Focusing a bench microscope moves its head up and down a fixed arm. This part guides that movement without rocking.

- Guide: a greased dovetail groove in the aluminium arm, 4 mm deep and 51.5 mm long, with 60° flanks. At its floor the right flank is 11.2 mm from the centre line and a bronze gib's face 10 mm to the left.
- Travel: 15 mm down, 27 mm up. Heights below count from the guide's lower end at the zero setting.
- Holder, 0.2 mm clear of the arm's front: M3 screws 5.2 mm either side of centre, at 3 and 31 mm.
- Rack, 6 mm wide, on the centre line, seated 2.85 mm behind the arm's front: M2 screws at 8, 25.5 and 43 mm.
- M3 stop screw: 5.5 mm right, at 19 mm.
- Wire sleeve, 3.5 mm: 4 mm left, at -3.5 mm.
- Load: 18 N down, 1,500 N mm tilting forward.
- 10,000 a year, used indoors.

The tilting load is hardest at the top of the travel, where the least length is still guided. I made the slide 60.5 mm long, so it reaches 9 mm below the guide at the zero setting. At the top 33.5 mm stay engaged, and the guide's edges carry 1,500 / (2/3 x 33.5) = 67 N. Ending level with the guide would leave 24.5 mm and raise this to 92 N.

It is milled from brass, which slides on the aluminium arm without the galling of aluminium on aluminium and takes clean M3 threads. All guiding faces are cut in one set-up, so they stay parallel.

The body is 4.2 mm thick in a 4 mm groove, which keeps the holder off the arm. The sharp edges are cut back by 0.2 mm to clear the groove's corners. A channel 6.1 mm wide and 1.15 mm deep keeps the rack straight and leaves 3.05 mm of brass under it. The sleeve's hole is 3.45 mm, for a press fit.

CAD program (CadQuery, mm):

```python
"""Slide, at the zero setting: the guide's lower end is at z = 132, the arm's front at y = 87.5, the centre line at x = 0."""

from math import radians, tan
import cadquery as cq

SIDES = (1, -1)  # right, left
CLEAR = {2: 2.4, 2.5: 2.9, 3: 3.4, 4: 4.5}
ARM_TOP = 183.5
GUIDE_Y = 87.5
POCKET_Z = (134.5, 179.5)
DOVE_HALF, DOVE_DEPTH, DOVE_ANGLE, DOVE_PLAY, DOVE_LAND = 11.2, 4, 60, 0.02, 0.2
GIB_BACK = 11.7
GIB_T = 1.7
SLIDE_Y, SLIDE_Z, SLIDE_BACK = GUIDE_Y - 0.2, 123, GUIDE_Y + DOVE_DEPTH
FOCUS = (-15, 27)
SLIDE_SCREWS = [(s * 5.2, z) for z in (135, 163) for s in SIDES]
STOP_AT = (5.5, POCKET_Z[0] + 1.5 - FOCUS[0])
SLEEVE_AT = (-4, 128.5)
SLEEVE_D = 3.5
MODULE = 0.5
TEETH = 14
SHIFT = 0.3
PINION_Y = 99.5
RACK_W = 6
RACK_SCREWS = (140, 157.5, 175)
RACK_TIP = PINION_Y - MODULE * (TEETH / 2 + SHIFT - 1)
RACK_Y = RACK_TIP - RACK_W


def slope(angle):
    return tan(radians(angle))


def through(points, d, depth):
    return cq.Workplane("XZ", origin=(0, SLIDE_Y, 0)).pushPoints(points).circle(d / 2).extrude(-depth)


def dovetail(right, left, front, back=SLIDE_BACK):
    """A section between two 60 degree flanks, which meet the guide's floor at x = right and x = -left."""
    lean = lambda y: (SLIDE_BACK - y) / slope(DOVE_ANGLE)
    return [(right - lean(back), back), (lean(back) - left, back), (lean(front) - left, front), (right - lean(front), front)]


SLIDE_HALVES = (DOVE_HALF - DOVE_PLAY, GIB_BACK - GIB_T - DOVE_PLAY)
SLIDE_L = ARM_TOP - SLIDE_Z

base = cq.Workplane("XY", origin=(0, 0, SLIDE_Z))
lands = (
    base.center((SLIDE_HALVES[0] - SLIDE_HALVES[1]) / 2, SLIDE_BACK)
    .rect(sum(SLIDE_HALVES) - 2 * DOVE_LAND, 20)
    .extrude(SLIDE_L)
)
rack_slot = (
    base.center(0, SLIDE_BACK)
    .rect(RACK_W + 0.1, 2 * (SLIDE_BACK - RACK_Y))
    .extrude(SLIDE_L)
)

slide = (
    base.polyline(dovetail(*SLIDE_HALVES, SLIDE_Y))
    .close()
    .extrude(SLIDE_L)
    .intersect(lands)
    .cut(rack_slot)
    .cut(through([*SLIDE_SCREWS, STOP_AT], 3, 6))
    .cut(through([SLEEVE_AT], SLEEVE_D - 0.05, 6))
    .cut(through([(0, z) for z in RACK_SCREWS], CLEAR[2], 6))
)

result = slide
```
